- A full-size eating fork that folds onto a pocket handle and, when folded, locks the handle's two halves together.
- Datum, folded: pivot, a 2.5 mm rivet; y toward the tail, x toward the spine. Opens 176° by the belly.
- The shank turns in a 1.6 mm layer under a cover whose outside is 2.2 mm above that layer. The cover's belly edge is at x = 0.6 from y = 25.7 to 30.5, where the neck can leave and come to rest.
- A spring pad presses at x = 3.7, y = -4.5 to 4.5, and can lift 2 mm. Its end at y = -4.5 is the open stop.
- A 4 mm stud head sits in the layer at (4, 20.5). Folded, the fork must stop it moving more than 0.5 mm toward the pivot; open, it must leave 4 mm free.
- Outside, clear a 3.6 mm rivet head at (17.3, 58).
- Reach at least 70 mm past the handle's front, y = -7. Load 10 N on the middle of the head, about y = 65.
- Food, rinsing. 100,000 a year.

The fork starts as a flat 1.5 mm blank of 420 stainless, which leaves 0.1 mm of side play in its layer. It is slotted with a bar left across the tips, pressed, trimmed, hardened to 48 HRC and polished. The bar keeps the tines in line under the press.

The tang has flats 3.7 mm from the pivot and corners rounded to 1.5 mm, so it lifts the spring 1.9 mm. A 45° crank then raises the head 4 mm, just clear of the cover. The neck is 5.6 mm wide there: 10 N at 38 mm gives 380 / (5.6 x 1.5² / 6) = 180 MPa, far below yield.

A square-ended tab on the shank stops at y = 18.1, 0.4 mm short of the stud's head. The stud pushes on the spine side of the pivot, so it can only turn the fork further in.

Four tines, 38 mm long, taper from about 4 mm to 1.5 mm. Their slots are 3 mm wide at the rounded roots, twice the sheet, which suits a punch. The tips reach 78 mm past the handle.

CAD program (CadQuery, mm):

```python
"""Fork, folded, with the pivot at the origin. It is built with the cover above, then mirrored: in the result the cover and the head lie toward -z."""

import cadquery as cq
from math import cos, radians, sin, sqrt, tan

TOOL_T = 1.5
PIVOT = (0, 0)
HOLE_D = 2.6
FLAT, HEEL, SHOULDER, BACK, CAM_R = 3.7, 5, 4.5, 7.3, 1.5
STOP_PLAY = 0.08  # between a shoulder and the spring's tip, so that the pad seats first
TRIM_PLAY = 0.1  # more, as the fork's rim is trimmed after pressing
SWING, FORK_SWING = 180, 176
FORK_X, FORK_L = -2.4, 85  # the head's centre line, and the tips
TAB_X, TAB_Y = 4.7, 18.1  # the tab that stands before the front stud and locks the halves
FORK_SHANK = [(FLAT, 13.5, 1.5), (TAB_X, 14.7, 1.5), (TAB_X, TAB_Y, 0.8), (1.7, TAB_Y, 0.3)]
FORK_SIDE = [(2.8, 27, 20), (2.8, 33.5, 6), (12.8, 43.2, 10), (11.1, FORK_L, 0.6)]
TINE_PITCH = 6.9
TINE_GAP = [(2.7, FORK_L, 0.6), (1.5, 47, 1.4)]  # one side of a slot
FORK_CRANK, FORK_RISE, FORK_SLOPE, CRANK_R = 28, 4, 45, 2.5  # the rise lifts the head clear of the cover
FORK_DOME = (65, 8.5, 110, 50)  # crown y and z, radius along and across


def outline(corners, plane="XY"):
    """A closed wire from corners, each rounded to its radius."""
    points = [cq.Vector(x, y) for x, y, _ in corners]
    sketch = cq.Workplane(plane)
    for i, (p, (_, _, r)) in enumerate(zip(points, corners)):
        back = (points[i - 1] - p).normalized()
        ahead = (points[(i + 1) % len(points)] - p).normalized()
        half = back.getAngle(ahead) / 2
        start = p + back * (r / tan(half))
        sketch = sketch.lineTo(start.x, start.y) if i else sketch.moveTo(start.x, start.y)
        if r:
            middle = p + (back + ahead).normalized() * (r / sin(half) - r)
            end = p + ahead * (r / tan(half))
            sketch = sketch.threePointArc((middle.x, middle.y), (end.x, end.y))
    return sketch.close()


def turned(corners, angle, to=PIVOT):
    c, s = cos(radians(angle)), sin(radians(angle))
    return [(x * c - y * s + to[0], x * s + y * c + to[1], r) for x, y, r in corners]


def symmetric(side, between=()):
    return side + list(between) + [(-x, y, r) for x, y, r in reversed(side)]


def tang(swing=SWING, flat=FLAT, heel=HEEL, shoulder=SHOULDER, back=BACK, cam=CAM_R):
    """A tool's root: stop shoulder, the flat that the spring holds open, cam, and the flat that it holds shut."""
    stop = -shoulder - STOP_PLAY
    return turned([(back, stop, 0.8), (flat, stop, 0.3), (flat, heel, cam)], -swing) + [(flat, -heel, cam)]


def pressed(form, plan, thickness, holes):
    """A sheet that lies on form(0), all below its inner face, and under form(thickness), trimmed to plan."""
    blank = plan.pushPoints(holes).circle(HOLE_D / 2).extrude(20, both=True)
    return form(thickness).cut(form(0)).intersect(blank)


def dome(skin, y, z, along, across):
    """The dish of the fork's head, curved both ways, with its crown at y, z."""
    side = 0.9 * across
    centre = along - across
    shoulder = centre + sqrt((across + skin) ** 2 - side**2)
    return (
        cq.Workplane("XY", origin=(0, y, z - along))
        .moveTo(-side, centre)
        .lineTo(side, centre)
        .lineTo(side, shoulder)
        .threePointArc((0, along + skin), (-side, shoulder))
        .close()
        .revolve(180, (0, 0, 0), (1, 0, 0))
    )


def fork_form(skin):
    """The flat shank, a crank, and the dish that rises from the neck."""
    foot = FORK_CRANK - skin * tan(radians(FORK_SLOPE / 2))
    top = foot + FORK_RISE / tan(radians(FORK_SLOPE))
    crank = [(top, FORK_RISE + skin, CRANK_R + skin), (foot, skin, CRANK_R + TOOL_T - skin)]
    above = cq.Workplane("XY", origin=(0, FORK_DOME[0], FORK_RISE + skin - 0.2)).box(
        80, 80, 20, centered=(True, True, False)
    )
    return (
        outline([(-15, skin, 0), (-15, -10, 0), (105, -10, 0), (105, FORK_RISE + skin, 0), *crank], "YZ")
        .extrude(35, both=True)
        .union(dome(skin, *FORK_DOME).intersect(above))
        .faces(">Z")
        .edges()
        .fillet(CRANK_R + TOOL_T - skin)
        .translate((FORK_X, 0, 0))
    )


def fork_outline():
    slots = [(x + k * TINE_PITCH, y, r) for k in (1, 0, -1) for x, y, r in symmetric(TINE_GAP)]
    return outline(tang(FORK_SWING, shoulder=SHOULDER + TRIM_PLAY) + FORK_SHANK + turned(symmetric(FORK_SIDE, slots), 0, (FORK_X, 0)))


result = pressed(fork_form, fork_outline(), TOOL_T, [PIVOT]).mirror("XY")
```
